The side wall of a centrifugal fan's housing collects the air from the wheel and leads it to one outlet. The datum is the wheel's upright axis, with x to the right and y to the rear.

- Wheel: 300 mm across, 2,800 rpm, anticlockwise from above, eight blades.
- The wall stands on a 4 mm plate that reaches from x = −276 to 210 and from y = −200 to 250. A 1.5 mm lid lies on it, 148 mm above the plate. Both are cut to suit the wall and joined to it for good.
- Nuts on the plate at (−210, 195), (180, 195) and (180, −175) must stay outside the housing. A fourth, at (−210, −175), stands in the outlet and is reached through its mouth.
- The air leaves toward the front, left of the axis, through at least 200 cm².
- Flow 900 to 1,270 m³/h at about 900 Pa. The whole machine may make 80 dB(A) at the operator.
- 400 a year, in dry, filtered air.

Air gathers all the way round the wheel, so the passage has to widen in the sense of rotation. Three arcs with inside radii of 190, 215 and 240 mm come close to a spiral and are simple to roll. The gap to the wheel grows from 23 mm at the tongue to 113 mm at the outlet.

The tongue is rounded to 13.5 mm on its air side. With the 23 mm gap, this softens the pulse of each passing blade.

The outlet is 145 × 148 mm, or 215 cm². At 1,270 m³/h the air leaves at 0.353 / 0.0215 = 16.4 m/s.

The wall is one strip of 1.5 mm DC01, laser cut, rolled, bent round a bar at the tongue, and powder coated after welding. Flats 10 mm long lie before each arc. They keep the 6 mm wide pegs straight, which enter plate and lid. A fourth pair of pegs stands near the outlet's end. The pegs hold the strip to its curve while it is welded.

CAD program (build123d, mm):

```python
"""Scroll."""

from build123d import *

SHEET = 1.5
PLATE = 3
PEG_W = 6
MOTOR_Z = 395
MOTOR_PLATE_T = 4
SCROLL_Z = MOTOR_Z + MOTOR_PLATE_T
SCROLL_CENTRE, SCROLL_TONGUE = (12, 12), 238  # of the first arc; degrees at which it starts
SCROLL_ARCS = ((190, 360 - SCROLL_TONGUE), (215, 90), (240, 90))  # inside radius, angle
SCROLL_FLAT, SCROLL_NOSE_R, SCROLL_CHEEK, SCROLL_OUTLET = 10, 12, 30, 180
HUB_FLANGE_Z = 12
HUB_FLANGE_T = 8
SHROUD_R = 15
BLADE_H = 64
DISC_Z = MOTOR_Z + HUB_FLANGE_Z + HUB_FLANGE_T
CONE_H = 50
CONE_Z = DISC_Z + PLATE + BLADE_H + SHEET + SHROUD_R + CONE_H  # the lid's top
SCROLL_H = CONE_Z - SHEET - SCROLL_Z
X = Vector(1, 0, 0)
ON, UNDER = (Align.CENTER, Align.CENTER, Align.MIN), (Align.CENTER, Align.CENTER, Align.MAX)


def walk(start, heading, path):
    """The point and direction at which each step begins, and at the end; path has lengths and (radius, angle) turns to the left, or to the right if the angle is negative."""
    marks = [(Vector(start), X.rotate(Axis.Z, heading))]
    for step in path:
        here, way = marks[-1]
        if isinstance(step, tuple):
            radius, angle = step
            spoke = way.rotate(Axis.Z, -90 if angle > 0 else 90) * radius
            marks.append((here - spoke + spoke.rotate(Axis.Z, angle), way.rotate(Axis.Z, angle)))
        else:
            marks.append((here + way * step, way))
    return marks


def alongside(start, heading, path, offset):
    """The edges that run at a distance to the right of a path."""
    marks = walk(start, heading, path)
    points = [here + way.rotate(Axis.Z, -90) * offset for here, way in marks]
    return [Edge.make_tangent_arc(a, way, b) if isinstance(step, tuple) else Edge.make_line(a, b) for a, b, (_, way), step in zip(points, points[1:], marks, path)]


def band(start, heading, path, t):
    """The section of a rolled or spun sheet whose left face runs along a path."""
    left, right = (alongside(start, heading, path, offset) for offset in (0, t))
    face = Face(Wire([*left, Edge.make_line(left[-1] @ 1, right[-1] @ 1), *right, Edge.make_line(left[0] @ 0, right[0] @ 0)]))
    return face if face.normal_at().Z > 0 else -face


SCROLL_PATH = [SCROLL_CHEEK, (SCROLL_NOSE_R + SHEET, SCROLL_TONGUE - 360), *[step for arc in SCROLL_ARCS for step in (SCROLL_FLAT, arc)], SCROLL_OUTLET]
SCROLL_START = Vector(SCROLL_CENTRE) + X.rotate(Axis.Z, SCROLL_TONGUE) * SCROLL_ARCS[0][0] - walk((0, 0), 90, SCROLL_PATH[:3])[-1][0]
SCROLL_PEGS = [Plane(end, way).location * Pos(-SCROLL_FLAT / 2, -SHEET / 2) for end, way in walk(SCROLL_START, 90, SCROLL_PATH)[3::2]]

with BuildPart() as part:
    extrude(band(SCROLL_START, 90, SCROLL_PATH, SHEET), SCROLL_H)
    with Locations(*SCROLL_PEGS):
        Box(PEG_W, SHEET, MOTOR_PLATE_T - 1, align=UNDER)
        with Locations((0, 0, SCROLL_H)):
            Box(PEG_W, SHEET, SHEET, align=ON)

result = part.part
```
